The stem carries a robot's hand from the wrist's last joint, which swings it ±50°. Datum: the wrist's centre; the joint's axis lies across, and the hand points ahead.

- Motor side: the output face lies 8 mm from the middle, with a 12 mm spigot and six M3 threads on a 30 mm circle.
- Other side: a bearing 25 x 37 x 7 mm on a fixed stub, from 8.1 to 1.1 mm from the middle. The motor's own bearing already locates the stem along the axis.
- Round both: a fork 20 mm wide and 68 high inside, with 5 mm corners. Its top and bottom reach 15 mm ahead of the joint's axis, and the stem must clear them at 50°. Ahead of it the stem moves in a 19 mm slot in the covers.
- Tool flange: its back is 92 mm ahead, with M4 screws 20 mm above and below the middle and 4 mm pins at 12.5.
- Motor leads, 4.5 x 1.6 mm, run from the flange to the joint's axis.

Peak torque 32 N m, either way. 100 a year.

Sixteen millimetres of thickness fill the space up to the motor's face and pass the 19 mm slot with 1.5 mm on each side. The shape is flat, so it is milled from 6061-T6 from both faces, and the flange end is drilled in a jig.

At the joint it is a disc of 46 mm. The six M3 heads are sunk below the bearing, which goes in last. That bearing's seat is 37.02 mm and 7.5 deep, so the outer ring slides with 0.6 mm of end room and doesn't fight the motor's bearing.

The neck is 18 mm high. A 6.5 mm hole runs through its whole length for the leads, 3.5 mm off the middle toward the motor. Even so, 32 N m gives under 50 MPa in the neck.

Toward the flange it widens to 52 mm, which takes the M4 threads and the two pins. The pins are pressed into 3.98 mm holes, 7 mm deep.

The part in build123d (millimetres):

```python
"""Stem."""

import math
from types import SimpleNamespace as Sizes
from build123d import *

FLANGE_OUT = 104
RING_THICK = 12
STEM, STEM_WAY = Sizes(half=8, r=23, neck=9, head=26, bolts=20, pins=12.5, lead=3.5), 6.5
LARGE = Sizes(name="Large", spigot=(18, 3), carrier=64, nose=(84, 14), flange=(102, 24), pilot=(70, 2),  # reducer
              bolts=(94, 8, 4), outer=(52, 8, 5), inner=(27, 6, 4),  # its bolt circles: case, and two in the output
              shell=86, foot=5, cap=7, bearing=(17, 26, 5), hub=22, bore=13.5, tube=(12.6, 11.5),  # housing, shaft and guide tube
              stator=(80, 59, 30, 4), leads=(34, 3.5),  # stator: outside, bore, stack, end turns; its leads: radius, thickness
              brake=(62, 14, 42), drive=(72, 48, 3), drum=(40, 27, 13.5), cord=3,  # brake: outside, length, disc; drum: pitch, length, the cords' plane
              slider=(24, 9.525, 4.2), eye_pin=(5, 10, 5),  # tensioner: length, square, slot; its pin: diameter, length, from the end
              window=(38, 9.8, 3.5), jack=(4, 20, 22),  # the tensioner's window, and its screw: thread, length, seat
              bollard=5, horn=(12, 28), lane=5.3)  # radius of a pulley's bollard; of a horn, and how far along the rim; the way round both
SMALL = Sizes(name="Small", spigot=(12, 2), carrier=38, nose=(48, 10), flange=(64, 16), pilot=(40, 1.5),
              bolts=(57, 6, 3), outer=(30, 6, 3), inner=(20, 6, 3),
              shell=50, foot=4, cap=6, bearing=(12, 21, 5), hub=15, bore=8.6, tube=(7.85, 6.94),
              stator=(46, 31, 20, 3), leads=(20.5, 1.5),
              brake=(38, 9, 27), drive=(48, 32, 2.5), drum=(30, 15, 8), cord=2,
              slider=(13, 6.35, 2.9), eye_pin=(3, 6, 3.2), window=(23, 6.6, 2.7), jack=(2.5, 12, 13.5), bollard=4, horn=(8, 21), lane=2.9)
for g in (LARGE, SMALL):
    g.wall_z = g.flange[1] + g.bearing[2]
    g.stator_z = g.wall_z + 1 + g.stator[3]
    g.cap_z = g.stator_z + g.stator[2] + g.stator[3] + 1
    g.shell_z = g.cap_z + g.cap
    g.brake_z = g.shell_z + 2
    g.drive_z = g.brake_z + g.brake[1]
    g.tail_z = g.drive_z + 8
    g.sun_z = g.nose[1] - 2.5
    g.ring = g.bearing[0] + 7
PITCH = {2: 0.4, 2.5: 0.45, 3: 0.5, 4: 0.7, 5: 0.8, 6: 1, 8: 1.25, 12: 1.75}
CLEAR = {2.5: 2.9, 3: 3.4, 4: 4.5, 5: 5.5, 6: 6.6, 8: 9}
CAP_HEAD = {2.5: 4.5, 3: 5.5, 4: 7, 5: 8.5, 6: 10, 8: 13}
LEAD_IN, FIT = 0.4, 0.02  # chamfer of seats and spigots; what a spigot is under its bore
PIN_SEAT = 3.98
ADD = Mode.ADD
CUT = Mode.SUBTRACT
WAYS = {"+X": Vector(1, 0, 0), "-X": Vector(-1, 0, 0), "+Y": Vector(0, 1, 0), "-Y": Vector(0, -1, 0), "+Z": Vector(0, 0, 1), "-Z": Vector(0, 0, -1)}


def polar(r, degrees):
    return r * math.cos(math.radians(degrees)), r * math.sin(math.radians(degrees))


def circle_of(pcd, count, start=None, about=(0, 0)):
    """A bolt circle; one with an even number of holes straddles the x axis."""
    start = (0 if count % 2 else 180 / count) if start is None else start
    return [(about[0] + x, about[1] + y) for x, y in (polar(pcd / 2, start + 360 * k / count) for k in range(count))]


def spot(axis, point, level):
    """A point of a view along an axis: (x, y) along Z, (x, z) along Y, (y, z) along X."""
    a, b = point[:2]
    return {"Z": Vector(a, b, level), "Y": Vector(a, level, b), "X": Vector(level, a, b)}[axis[-1]]


def tangents(circles):
    """Where a line that runs anticlockwise round circles (x, y, r) leaves each and meets the next; it passes outside one of negative r."""
    runs = []
    for (x0, y0, r0), (x1, y1, r1) in zip(circles, [*circles[1:], circles[0]]):
        a = math.atan2(y1 - y0, x1 - x0) - math.acos((r0 - r1) / math.hypot(x1 - x0, y1 - y0))
        runs.append((Vector(x0 + r0 * math.cos(a), y0 + r0 * math.sin(a)), Vector(x1 + r1 * math.cos(a), y1 + r1 * math.sin(a))))
    return runs


def belt_line(circles):
    runs, edges = tangents(circles), []
    for (a, b), (c, _), (_, _, r) in zip(runs, [*runs[1:], runs[0]], [*circles[1:], circles[0]]):
        edges += [Edge.make_line(a, b), *([Edge.make_tangent_arc(b, b - a, c)] if r else [])]
    return Wire(edges)


def hull(circles, grow=0):
    return Face(belt_line([(x, y, r + grow) for x, y, r in circles]))


def laid(sketch, axis, level):
    return {"Z": Plane.XY.offset(level), "Y": Plane.XZ.offset(-level), "X": Plane.YZ.offset(level)}[axis] * sketch


def slab(sketch, start, end, axis="Z", mode=ADD):
    """Extrudes a sketch along an axis, from one level to another."""
    extrude(laid(sketch, axis, start), amount=end - start, dir=WAYS["+" + axis], mode=mode)


def half_section(steps):
    """A sketch for revolving, from corners (diameter, z) or (diameter, z, chamfer)."""
    corners, points = [Vector(s[0] / 2, 0, s[1]) for s in steps], []
    for before, p, after, step in zip([corners[-1], *corners], corners, [*corners[1:], corners[0]], steps):
        points += [p + (q - p).normalized() * step[2] for q in (before, after)] if len(step) > 2 else [p]
    return Face(Wire.make_polygon(points))


def sink(steps, at, way, level):
    """Cuts a stepped hole (diameter, depth) at each point, from a level along a way."""
    tool = Solid.revolve(half_section([(0, steps[0][1]), *steps, (0, steps[-1][1])]), 360, Axis.Z)
    add([tool.moved(Plane(spot(way, p, level), z_dir=WAYS[way]).location) for p in at], mode=CUT)


def drilled(d, at, way, level, depth):
    sink([(d, 0), (d, depth)], at, way, level)


def seat(d, at, way, level, depth):
    """A bore for a bearing or spigot, with its lead-in."""
    sink([(d + 2 * LEAD_IN, 0), (d, LEAD_IN), (d, depth)], at, way, level)


def tap_steps(m, depth):
    core = round(m - PITCH[m], 2) if m < 8 else round(m - PITCH[m] + 0.01, 1)
    return [(m, 0), (m, depth), (core, depth), (core, depth + 3 * PITCH[m])]


def tapped(m, at, way, level, depth, through=False):
    sink(tap_steps(m, depth)[: 2 if through else 4], at, way, level)


def counterbored(m, at, way, level, depth, head=None):
    d, head = CAP_HEAD[m] + (0.5 if m < 5 else 1), head or m + 0.5
    sink([(d, 0), (d, head), (CLEAR[m], head), (CLEAR[m], depth)], at, way, level)


STEM_PINS = [(0, -STEM.pins), (0, STEM.pins)]

s, end = STEM, FLANGE_OUT - RING_THICK
with BuildPart() as stem:
    side = [(-28.7, s.neck + 7, -7), (-end + 17, s.neck + 7, -7), (-end + 8, s.head - 2, 2), (-end + 2, s.head - 2, 2)]
    slab(hull([(0, 0, s.r), *side, *((x, -z, r) for x, z, r in side[::-1])]), -s.half, s.half, "Y")
    seat(37 + FIT, [(0, 0)], "+Y", -s.half, 7.5)  # the counter bearing's outer ring floats here, greased; the reducer locates the stem
    seat(SMALL.spigot[0], [(0, 0)], "-Y", s.half, 2 * s.half)
    counterbored(3, circle_of(*SMALL.outer[:2]), "+Y", -s.half + 7, 2 * s.half, head=3.5)
    tapped(4, [(0, -s.bolts), (0, s.bolts)], "+X", -end, 10, through=True)
    drilled(PIN_SEAT, STEM_PINS, "+X", -end, 7)
    drilled(STEM_WAY, [(s.lead, 0)], "+X", -end, end + s.r)  # the lead to the hub motor; it is drilled from both ends

result = stem.part
```
